A 100 W servo motor drives a robot's wrist through a belt, and its shaft needs a pulley with 44 teeth for a round-tooth 3 mm belt 6 mm wide. From the motor's flange, the 8 mm shaft has a shoulder at 4 mm, ends at 24 mm and has a 3 mm parallel key; a mounting plate covers the first 3 mm, and the belt's middle runs at 19.5 mm. The driven wheel guards the belt's outer edge, so the inner one is still to be guarded. Torque peaks at 0.95 N m and reverses constantly, at up to 8100 rpm. The pulley must come off with hand tools when a motor is changed. Yearly need: 400.

Reversing torque at 8100 rpm calls for a light pulley that can't creep round its shaft. I turn it from 6061-T6, mill the 44 teeth and cut a keyway for the shaft's key. The key carries 0.95 / 0.004 = 240 N, which is little over a 19 mm length.

The hub is 15 mm across and 11 mm long. It rests on the shaft's shoulder and so puts the teeth from 16 to 23 mm, centred on the belt. The toothed face is 7 mm wide, which gives the belt 1 mm of play. The pulley ends 1 mm short of the shaft's end.

A single 1 mm rim, 45 mm across, guards the inner edge. With the outer side open, the belt slides on from the end.

An M3 set screw in the hub, opposite the key, only stops the pulley from sliding off. Loosening it frees the pulley.

CAD program (CadQuery, mm):

```python
"""J5 pulley.

z = 0 is the rim's inner face, 15 mm from the motor's flange, and z points away from the motor.
"""

import math
import cadquery as cq

SHAFT, SHOULDER, KEY = 8, 4, 3
BELT_PITCH = 3
BELT_LAND = 0.38
TOOTH_DEPTH = 1.2
TEETH, BELT_WIDTH = 44, 6
BELT_PLANE, BELT_PLAY = 19.5, 1  # from the motor's flange, and between the rims
PULLEY_RIM, PULLEY_LIP, PULLEY_GROOVE, PULLEY_WALL = 1, 1.7, 2, 3.5


def rim_out(width):
    """From the motor's flange to the outside of the wheel's rim."""
    return BELT_PLANE + (width + BELT_PLAY) / 2 + PULLEY_RIM


def tip_r(teeth):
    return round(teeth * BELT_PITCH / (2 * math.pi) - BELT_LAND, 2)


def key_top(d, key):
    return d / 2 + 0.4 * key


face = BELT_WIDTH + BELT_PLAY
hub_d = SHAFT + 2 * PULLEY_WALL
hub_l = 2 * BELT_PLANE - rim_out(BELT_WIDTH) - SHOULDER
tip = tip_r(TEETH)
length = hub_l + PULLEY_RIM + face

# hub, rim and toothed wheel, with the bore's and the hub's corners broken
body = (
    cq.Workplane("XY")
    .circle(tip + PULLEY_LIP)
    .extrude(PULLEY_RIM)
    .union(cq.Workplane("XY").workplane(offset=PULLEY_RIM).circle(tip).extrude(face))
    .union(cq.Workplane("XY").circle(hub_d / 2).extrude(-hub_l))
    .cut(cq.Workplane("XY").workplane(offset=-hub_l).circle(SHAFT / 2).extrude(length))
)
body = body.faces("<Z").edges().chamfer(0.3)
body = body.faces(">Z").edges(cq.selectors.RadiusNthSelector(0)).chamfer(0.3)

# belt teeth
floor = tip - TOOTH_DEPTH + PULLEY_GROOVE / 2
grooves = (
    cq.Workplane("XY")
    .workplane(offset=PULLEY_RIM)
    .polarArray(floor + 1.5, 0, 360, TEETH)
    .slot2D(3 + PULLEY_GROOVE, PULLEY_GROOVE)
    .extrude(face)
)

# keyway along x
high = key_top(SHAFT, KEY)
keyway = (
    cq.Workplane("XY")
    .workplane(offset=-hub_l)
    .center(high / 2, 0)
    .rect(high, KEY)
    .extrude(length)
)

# M3 grub screw, opposite the key
grub = (
    cq.Workplane("YZ", origin=(-hub_d / 2, 0, -hub_l / 2))
    .circle(3 / 2)
    .extrude(PULLEY_WALL + 1)
)

result = body.cut(grooves).cut(keyway).cut(grub)
```
